The two halves of our pipe clamp are drawn together by bolts that stay on the lower half and swing aside, so that nothing gets lost in the trench. I need that bolt.

Measure from its pivot, an 11.88 mm pin across a slot 17.5 mm wide; the slot's floor is 27 mm below the pin's axis. The upper half has a matching open slot. Its washer seat is 71.5 mm up, and an 8 mm washer lies on it. The M16 nut has 20 mm of thread, starting at the washer's top, then a well of 20 mm diameter up to 159.5 mm. The bolt should end inside that. The nut must back off 52 mm to catch an oval pipe and still not come off.

Normal pull is 6 kN; a heavy hand on the spanner gives 19 kN. The bolt swings out 117° at most. It is used daily in mud. 3,200 a year.

At 19 kN the M16 thread, 157 mm², sees 121 N/mm². That should stay the weakest place, so I size the eye to beat it. A 28 mm ball with flats 16.4 mm apart and a 12 H7 hole leaves about 235 mm² beside the pin, or 81 N/mm². The flats leave 1.1 mm of play in the slot, and the round eye turns freely above its floor.

The bolt is 157 mm long and ends just inside the tight nut. Fully backed off, the nut's thread reaches 71.5 + 8 + 20 + 52 = 151.5 mm. A groove at 153 mm, 1.6 mm wide and 0.8 deep, takes a wire snap ring that stops it there; the ring runs in the nut's well. The thread begins at 52 mm.

An eye on a slim shank wastes much bar if it is cut from solid, so I forge it in 42CrMo4, harden it, machine eye and thread, and zinc-plate it.

The part in build123d (millimetres):

```python
"""Swing bolt. Its origin is the pivot, which lies along x."""

from build123d import *

PIN_D = 12  # through ears and eye, where it bears the bolt's 19 kN
BOLT_D = 16
BOLT_L = 157
BOLT_CHAMFER = 1.5
EYE_D = 28
EYE_W = 16.4
EYE_BORE = PIN_D  # H7
SNAP_WIRE, SNAP_AT = 1.6, 153  # DIN 7993 A16


def half_section(*points):
    """Radius and height of a turned shape, to revolve about z."""
    with BuildSketch(Plane.XZ) as section:
        Polygon(*points, align=None)
    return section.sketch


def turned(*points):
    with BuildPart() as piece:
        revolve(half_section(*points), Axis.Z)
    return piece.part


def ring(bore, outside, length, start=0):
    with BuildPart() as piece:
        with BuildSketch(Plane.XY.offset(start)):
            Circle(outside / 2)
            Circle(bore / 2, mode=Mode.SUBTRACT)
        extrude(amount=length)
    return piece.part


def peg(d, start, end):
    return turned((0, start), (d / 2, start), (d / 2, end), (0, end))


def rims(piece, *places):
    """The round edges of a piece, each given by its diameter and height."""
    circles = piece.edges().filter_by(GeomType.CIRCLE)
    return [edge for edge in circles for d, z in places if abs(2 * edge.radius - d) + abs(edge.arc_center.Z - z) < 0.001]


with BuildPart() as bolt:
    Sphere(EYE_D / 2, rotation=(0, 90, 0))
    Box(EYE_W, 2 * EYE_D, 2 * EYE_D, mode=Mode.INTERSECT)
    add(peg(BOLT_D, 0, BOLT_L))
    chamfer(rims(bolt, (BOLT_D, BOLT_L)), BOLT_CHAMFER)
    add(ring(BOLT_D - SNAP_WIRE, EYE_D, SNAP_WIRE, SNAP_AT - SNAP_WIRE / 2), mode=Mode.SUBTRACT)
    Cylinder(EYE_BORE / 2, EYE_D, rotation=(0, 90, 0), mode=Mode.SUBTRACT)

result = bolt.part
```
